We need 400 shafts a year for the platen of a small thermal printer. Measure from the outer face of the left frame plate, positive to the right. Two ball bearings of 6 mm bore sit at -1.2 to 4.8 and at 85.2 to 91.2. A rubber platen sleeve, 33 long, is centred at 42.5 and takes 18 N from the print head. The head's two forks, with 6.3 mm jaws, straddle the shaft just inside the bearings and take their position from it.

On the left sit two toothed pulleys whose outer ends are at -18.4 and -34.4; each has two set screws in its outermost 7 mm. On the right a gear's hub ends at 108.5, with a set screw in its last 6 mm. The gear's teeth stand at 97.5 to 102.5, push sideways with up to 30 N and bring up to 0.42 N m. The shaft must stay put endways, with 0.4 mm of play at the right bearing.

The head's forks and the bearings both rely on the diameter, so I take stainless bar, turn the ends and grind it centreless to 6 mm over its 142.9 mm. It needs no plating that could upset the fit.

Between bearings 86 mm apart, 18 N bends it with about 390 N mm, or 18 MPa, and it sags 0.02 mm. The print line stays straight.

Three flats, each 7 mm long and 2.5 mm from the axis, take one set screw each. The screws' burrs then stay below the round surface, and the pulleys still slide off. Each pulley's second screw would bite the round and raise a burr there, so it is left out.

One clip groove, 4 mm at its floor, lies 0.4 outside the right bearing. The gear's whole torque passes through it: 16 x 420/(3.14 x 64) = 33 MPa. The tooth force, 30 N about 8 mm away, adds 32 x 240/(3.14 x 64) = 38 MPa of bending, and the steel stands both together. On the left the pulleys locate the shaft, so no groove weakens it where the belts pull. The ends have 0.4 chamfers.

CAD program (CadQuery, mm):

```python
"""Platen shaft. It lies along z, from its left end; the left plate's outer face is at z = 34.4.

The x values below count from the case's middle, 53.5 to the right of that face.
"""

import cadquery as cq

T = 1.5  # frame and base
BUSH_FLANGE = 1
PLATE_L, PLATE_R = -52, 35  # the side plates' inner faces
SHAFT_D = 6
SHAFT_FLAT = 2.5
CLIP_GROOVE = 4
CLIP_SLOT = 0.8
BEARING_FLANGE = 1.2
FRAME_PLAY = 0.4  # at each end of what spans the frame, for the scatter of its folded width
GEAR_W = 5
GEAR_HUB_L = 6
GEAR_PLANE = 7.5
GT2_PULLEY_L = 16
GT2_HUB_L = 7
PULLEY_SHIM = (6, 12, 1)
PULLEY_STOP = BUSH_FLANGE + FRAME_PLAY
GT2_PLANES = (PULLEY_STOP + PULLEY_SHIM[2], PULLEY_STOP + PULLEY_SHIM[2] + GT2_PULLEY_L)


def inner(hand):
    return PLATE_R if hand > 0 else PLATE_L


def outer(hand, out=0):
    return inner(hand) + hand * (T + out)


GEAR_END, PULLEY_ENDS = outer(1, GEAR_PLANE + GEAR_W + GEAR_HUB_L), [outer(-1, p + GT2_PULLEY_L) for p in GT2_PLANES]
GEAR_FLAT = (GEAR_END - GEAR_HUB_L - 1, GEAR_END)
PULLEY_FLATS = [(x, x + GT2_HUB_L) for x in PULLEY_ENDS]

left, right = PULLEY_ENDS[1], GEAR_END
clip = outer(1, BEARING_FLANGE + FRAME_PLAY)

rod = cq.Workplane("XY").circle(SHAFT_D / 2).extrude(right - left).faces("<Z or >Z").edges().chamfer(0.4)

groove = cq.Workplane("XY", origin=(0, 0, clip - left)).circle(SHAFT_D).circle(CLIP_GROOVE / 2).extrude(CLIP_SLOT)
rod = rod.cut(groove)

for start, end in [*PULLEY_FLATS[::-1], GEAR_FLAT]:
    flat = cq.Workplane("XY", origin=(SHAFT_FLAT, 0, start - left)).box(1.5, 8, end - start, centered=(False, True, False))
    rod = rod.cut(flat)

result = rod
```
